- Gives a vehicle's gearbox its reverse: it turns freely on the input shaft until a sliding sleeve couples it.
- Shaft: 25 mm, hardened, with a needle cage 25 × 30 × 20 for the gear to run on.
- Meshes with an idler of 17 teeth, module 3, 20 degrees and 24 mm face, whose axis is 57 mm away and whose faces lie 2.25 mm further from the sleeve than the gear's.
- The sleeve slides along the shaft up to the gear's face. Three round dogs stand out of it by 6 mm; they are 6 mm thick and sit 120 degrees apart on a radius of 21 mm.
- Coupling happens near standstill, without a synchroniser, by a 300 N actuator.
- Torque up to 170 N m; speed up to 4,500 rpm; splash oil.
- 40 a year.

The centre distance sets the teeth: 2 × 57 / 3 - 17 = 21. Their force is 170 / 0.0315 = 5.4 kN. The face is 24 mm, as wide as the idler's, but as the idler sits 2.25 mm further from the sleeve, they mesh on 21.75 mm, and the root stress is about 250 MPa. Case-hardened 16MnCr5 carries that easily, and also gives the hard bore that the needles need. The bore is ground to 30.03 mm.

The dogs drop into three curved windows in one face, 7 mm wide and 7 deep. Each leaves its dog 80 of the 120 degrees to fall into, so the sleeve engages in most positions without a synchroniser. Each dog then presses with 2.7 kN on the window's end, or 75 MPa.

The windows fit closely between bore and teeth: 2.5 mm of steel remains inside them and 3.2 mm under the tooth roots. They are milled before hardening.

The model, in FreeCAD:

```python
"""Reverse pinion."""

import math
import FreeCAD as App
import Part
from FreeCAD import Vector

EDGE = 0.5  # chamfer on turned edges


def polar(radius, angle, centre=Vector(0, 0, 0)):
    return centre + Vector(radius * math.cos(math.radians(angle)), radius * math.sin(math.radians(angle)), 0)


MODULE, TEETH = 3, 21
PRESSURE_ANGLE = 20
BACKLASH = 0.15
TIP_D = MODULE * (TEETH + 2)
ROOT_D = MODULE * (TEETH - 2.5)

DRUM_W = 24
CAGE_D = 30
LOOSE_BORE = CAGE_D + 0.03  # F6, the outer race of needle cage K 25 x 30
DOG_R = 21
DOG_WINDOW, DOG_SWEEP, DOG_DEPTH = 7, 80, 7  # each dog has 80 degrees in 120 to drop into


def arc(a, b, c):
    return Part.Arc(a, b, c).toShape()


def turn(width, bore):
    """Revolves the plain blank about z, with both ends of its bore chamfered."""
    tip_r, r = TIP_D / 2, bore / 2
    points = [(tip_r, 0), (tip_r, width), (r + EDGE, width), (r, width - EDGE), (r, EDGE), (r + EDGE, 0)]
    # the section lies on -x, in a gap between teeth
    corners = [Vector(-x, 0, z) for x, z in points]
    section = Part.Face(Part.makePolygon(corners + corners[:1]))
    return section.revolve(Vector(0, 0, 0), Vector(0, 0, 1), 360)


def flank(thin, inner_r, outer_r):
    """(radius, half angle) up one flank of an involute tooth that is thinned by the given backlash."""
    alpha = math.radians(PRESSURE_ANGLE)
    base = MODULE * TEETH / 2 * math.cos(alpha)
    on_base = (math.pi / 2 - thin / MODULE) / TEETH + math.tan(alpha) - alpha
    side = []
    for r in (inner_r, base, base + 0.42 * (outer_r - base), outer_r):
        a = math.acos(min(1, base / r))
        side.append((r, math.degrees(on_base - math.tan(a) + a)))
    return side


def toothed(thin, inner_r, outer_r):
    """The outline of a gear with a tooth on +x."""
    side, pitch, edges = flank(thin, inner_r, outer_r), 360 / TEETH, []
    for k in range(TEETH):
        up, down = ([polar(r, k * pitch + hand * half) for r, half in side] for hand in (-1, 1))
        edges += [
            Part.makeLine(up[0], up[1]),
            arc(up[1], up[2], up[3]),
            Part.makeLine(up[3], down[3]),
            arc(down[3], down[2], down[1]),
            Part.makeLine(down[1], down[0]),
            Part.makeLine(down[0], polar(inner_r, (k + 1) * pitch - side[0][1])),
        ]
    return Part.Face(Part.Wire(edges))


def dog_window(start):
    """An arc slot with round ends, from the given angle on."""
    middle, end = start + DOG_SWEEP / 2, start + DOG_SWEEP
    half = DOG_WINDOW / 2
    inner_r, outer_r = DOG_R - half, DOG_R + half
    return Part.Face(Part.Wire([
        arc(polar(outer_r, start), polar(outer_r, middle), polar(outer_r, end)),
        arc(polar(outer_r, end), polar(half, end + 90, polar(DOG_R, end)), polar(inner_r, end)),
        arc(polar(inner_r, end), polar(inner_r, middle), polar(inner_r, start)),
        arc(polar(inner_r, start), polar(half, start - 90, polar(DOG_R, start)), polar(outer_r, start)),
    ]))


DOGS_FREE = -DOG_SWEEP // 2

wheel = turn(DRUM_W, LOOSE_BORE)
teeth = toothed(BACKLASH, ROOT_D / 2, TIP_D / 2 + 0.1).extrude(Vector(0, 0, DRUM_W))
wheel = wheel.common(teeth)
for angle in range(DOGS_FREE, DOGS_FREE + 360, 120):
    wheel = wheel.cut(dog_window(angle).extrude(Vector(0, 0, DOG_DEPTH)))

result = wheel
Part.show(result)
```
